The operator's panel of a warehouse cart needs a housing on the front of its mast. The mast is a flat steel face, 260 mm wide. Heights are from the floor, sideways from the mast's middle.

Four M6 stand-offs end 12 mm ahead of the mast, 98 to each side, 972 and 1,818 high. A cable plug, 40 across, stands 22 mm out of the mast at 60 left, 1,330 high.

The panel is a flat steel plate, 191 wide, from 1,231 to 1,718 high, with its lower left corner cut off, as the operator sees it. Seven M4 screws hold it, 9 mm in from its long edges. Screen and buttons reach 36 mm behind it. The operator stands ahead of the mast and to the left, and should look at it squarely.

It will be wiped down and bumped by elbows. 150 a year, with little money for tools.

At 150 a year a big, light housing is vacuum formed from ABS. That needs one simple tool, and the plastic stands wiping and knocks.

Forming wants a shape that lifts off its tool, so every wall leans. A flat pad, 252 by 892 mm and 15 mm deep with 10 degree sides, lies on the mast and takes the four M6 screws. From it rises a wedge whose face is turned 45 degrees to the left, toward the operator. The wedge stands about 190 mm out of the mast, which gives screen, buttons and plug their depth without a separate box.

Walls are drawn 3 mm thick and outer edges are rounded, since sheet thins at sharp ones. It thins elsewhere too: the shell's surface is about 0.38 m², drawn from 0.22 m² of flat sheet, or 1.7 times as much. Sheet of 3 mm would end at 1.8 on average, so the shell is formed from 5 mm sheet, which ends near 3, and less low on the wedge's walls, which the sheet touches last as it is drawn down over the tool. The opening is routed 17 mm smaller than the panel all round, which leaves a rim for its seven screws. The holes are drilled in a jig.

The rear edge ends 0.5 mm short of the mast. The shell so rests on the stand-offs and doesn't chafe the paint.

The part in CadQuery (millimetres):

```python
"""Console shell.

The mast's front face lies at x = 130, and x runs aft; y runs from the mast's middle to the cart's right, so the cart's left is -y; z is the height from the floor.
"""

import math
import cadquery as cq

CLEAR = {3: 3.4, 4: 4.5, 5: 5.5, 6: 6.6, 8: 9, 10: 11, 12: 13.5}  # ISO 273, medium
SHELL = 3
MAST_X = 130
MAST_HALF = 130
PAD_HIGH = 15
PAD_HALF = 126
PAD_Z = (950, 1842)
PAD_SCREWS = [(y, z) for y in (-98, 98) for z in (972, 1818)]
FACE_TURN, FACE_FROM, FACE_WIDE = 45, (MAST_X - PAD_HIGH, -117), 252
POD_RIGHT, POD_Z, POD_STEP = 112, (1066, 1794), 24
POD_TOP_ARC, POD_SWEEP = [(26, 1766), (-66, 1650)], [(-66, 1358), (52, 1208)]
PLATE_E, PLATE_Z, PLATE_KNEE, PLATE_TOE, PLATE_LAP = (12, 203), (1231, 1718), 1358, 82, 17
PLATE_SCREWS = [(e, z) for e in (21, 194) for z in (1705, 1540, 1375)] + [(21, 1244)]


def polar(radius, degrees, centre=(0, 0)):
    return (centre[0] + radius * math.cos(math.radians(degrees)), centre[1] + radius * math.sin(math.radians(degrees)))


FORE = (-1, 0, 0)
LEFT = (0, -1, 0)
FACE = cq.Plane((*FACE_FROM, 0), (*polar(1, -FACE_TURN), 0), (*polar(1, 180 + FACE_TURN), 0))  # e is the distance across the wedge's face, outward from its edge at the pad; this plane's x is -e


def on_face(spots):
    return [(-e, z) for e, z in spots]


def console_form(inset=0):
    """A flat pad on the mast, and on it a wedge whose face looks forward and to the left."""
    heel, nose = (polar(e, 180 - FACE_TURN, FACE_FROM) for e in (-7, FACE_WIDE))
    plan = (
        cq.Workplane("XY", origin=(0, 0, PAD_Z[0]))
        .polyline([heel, (MAST_X - 2, heel[1] - 0.5), (MAST_X - 2, POD_RIGHT + 4), nose])
        .close()
    )
    step = (FACE_FROM[0] - POD_STEP, POD_Z[0] + 4)
    side = (
        cq.Workplane("XZ", origin=(0, MAST_HALF, 0))
        .moveTo(MAST_X + 10, POD_Z[1])
        .threePointArc(*POD_TOP_ARC)
        .lineTo(*POD_SWEEP[0])
        .threePointArc(POD_SWEEP[1], step)
        .lineTo(MAST_X + 10, POD_Z[0] - 4)
        .close()
    )
    if inset:
        plan = plan.offset2D(-inset, "intersection")
        side = side.offset2D(-inset, "intersection")
    pod = (
        plan.extrude(PAD_Z[1] - PAD_Z[0])
        .intersect(side.extrude(MAST_HALF * 2))
        .edges()
        .filter(lambda e: min(v.X for v in e.Vertices()) < FACE_FROM[0])
        .fillet(8 - inset)
    )

    grow = -inset / math.cos(math.radians(10))
    pad_outline = (
        cq.Sketch()
        .rect(2 * (PAD_HALF + grow), PAD_Z[1] - PAD_Z[0] + 2 * grow)
        .vertices()
        .fillet(14 + grow)
    )
    pad = (
        cq.Workplane(cq.Plane((MAST_X, 0, sum(PAD_Z) / 2), LEFT, FORE))
        .placeSketch(pad_outline)
        .extrude(PAD_HIGH - inset, taper=10)
        .faces("<X")
        .edges()
        .fillet(6 - inset)
    )
    return pad.union(pod)


# it stands on its spacers, clear of the paint
paint_gap = (
    cq.Workplane("YZ", origin=(MAST_X - 0.5, 0, sum(PAD_Z) / 2))
    .rect(2 * MAST_HALF + 20, PAD_Z[1] - PAD_Z[0] + 20)
    .extrude(10)
)

# The opening behind the console plate
opening = (
    cq.Workplane(FACE)
    .workplane(offset=-5)
    .polyline(on_face([(PLATE_E[0], PLATE_Z[0]), (PLATE_TOE, PLATE_Z[0]), (PLATE_E[1], PLATE_KNEE), (PLATE_E[1], PLATE_Z[1]), (PLATE_E[0], PLATE_Z[1])]))
    .close()
    .offset2D(-PLATE_LAP, "intersection")
    .extrude(10)
    .edges(cq.selectors.ParallelDirSelector(FACE.zDir))
    .fillet(8)
)

plate_holes = cq.Workplane(FACE).pushPoints(on_face(PLATE_SCREWS)).circle(CLEAR[4] / 2).extrude(-5)
pad_holes = (
    cq.Workplane("YZ", origin=(MAST_X - PAD_HIGH, 0, 0))
    .pushPoints(PAD_SCREWS)
    .circle(CLEAR[6] / 2)
    .extrude(5)
)

result = (
    console_form()
    .cut(console_form(SHELL))
    .cut(paint_gap)
    .cut(opening)
    .cut(plate_holes)
    .cut(pad_holes)
)
```
